- Fills the gap between a robot's forearm tube and the plate that carries the wrist, one on each side of the tube.
- The tube is 50 mm square. The plates' inner faces are 82 mm apart.
- Four M6 screws pass from the plate through the gap into a plug inside the tube. Measured from the tube's front end and middle line, they lie at 12 and 48 mm back, 14 mm up and down. The plug is 60 mm long.
- A junction box of about 0.2 kg hangs below, from one M4 screw on each side. These are 66 mm apart, 32 mm back from the tube's end.
- The wrist's load is up to 70 N·m of bending. Nearly all of it comes through the left plate, which alone carries the wrist's pitch motor and the tool boom.
- 80 a year, outdoors.

Each gap is (82 - 50) / 2 = 16 mm, so the piece is a 50 × 16 mm flat bar of 6061-T6, sawn to 60 mm. It then covers the whole side of the tube over the length of the plug, and the screws clamp against solid metal.

A full block is chosen over four loose sleeves, because the joint has to carry bending. The left one is reckoned to take all 70 N·m. Spread over four screws 23 mm from their centre, that is about 770 N per screw. The clamped faces can hold this by friction: an M6 screw of class 8.8 clamps with about 9 kN, which at a friction of 0.15 holds about 1350 N.

The four 6.6 mm holes give M6 clearance. An M4 thread, 10 mm deep, in the lower edge takes the junction box. It sits in the middle of the 16 mm thickness, which puts the pair 66 mm apart, and it runs up between the two columns of M6 holes. The piece is the same for left and right.

CAD program (build123d, mm):

```python
"""Head spacer. x runs forward and y up: the tube's front end lies at x = 560, its middle line at y = 50."""

from build123d import *

INNER = 50
FORE_W = 50
INNER_US = (-140, 560)
PLUG_L = 60
HEAD_SCREWS = [(u, FORE_W + w) for u in (512, 548) for w in (-14, 14)]
HEAD_IN = 41
HEAD_BOX_U = 528
PITCH = {3: 0.5, 4: 0.7, 5: 0.8, 6: 1, 8: 1.25, 10: 1.5, 12: 1.75, 16: 2}
CLEAR = {3: 3.4, 4: 4.5, 5: 5.5, 6: 6.6, 8: 9, 10: 11, 12: 13}
Y = Vector(0, 1, 0)
Z = Vector(0, 0, 1)
CUT = Mode.SUBTRACT
STANDING = (Align.CENTER, Align.CENTER, Align.MIN)


def at(point, z=Z, x=None):
    """The place at a point, with the piece's z and x along the given ways."""
    return Plane(origin=Vector(point), z_dir=z, x_dir=x).location


def block(xs, ys, zs, mode=Mode.ADD):
    with Locations((sum(xs) / 2, sum(ys) / 2, sum(zs) / 2)):
        Box(abs(xs[1] - xs[0]), abs(ys[1] - ys[0]), abs(zs[1] - zs[0]), mode=mode)


def holes(d, points, way, depth):
    with Locations(*[at(p, way) for p in points]):
        Cylinder(d / 2, depth, align=STANDING, mode=CUT)


def tapped(m, points, way, depth):
    """Blind threads, with the tap drill three pitches deeper."""
    holes(m, points, way, depth)
    holes(m - PITCH[m], points, way, depth + 3 * PITCH[m])


with BuildPart() as spacer:
    block((INNER_US[1] - PLUG_L, INNER_US[1]), (FORE_W - INNER / 2, FORE_W + INNER / 2), (0, HEAD_IN - INNER / 2))
    holes(CLEAR[6], HEAD_SCREWS, Z, HEAD_IN - INNER / 2)
    tapped(4, [(HEAD_BOX_U, FORE_W - INNER / 2, (HEAD_IN - INNER / 2) / 2)], Y, 10)

result = spacer.part
```
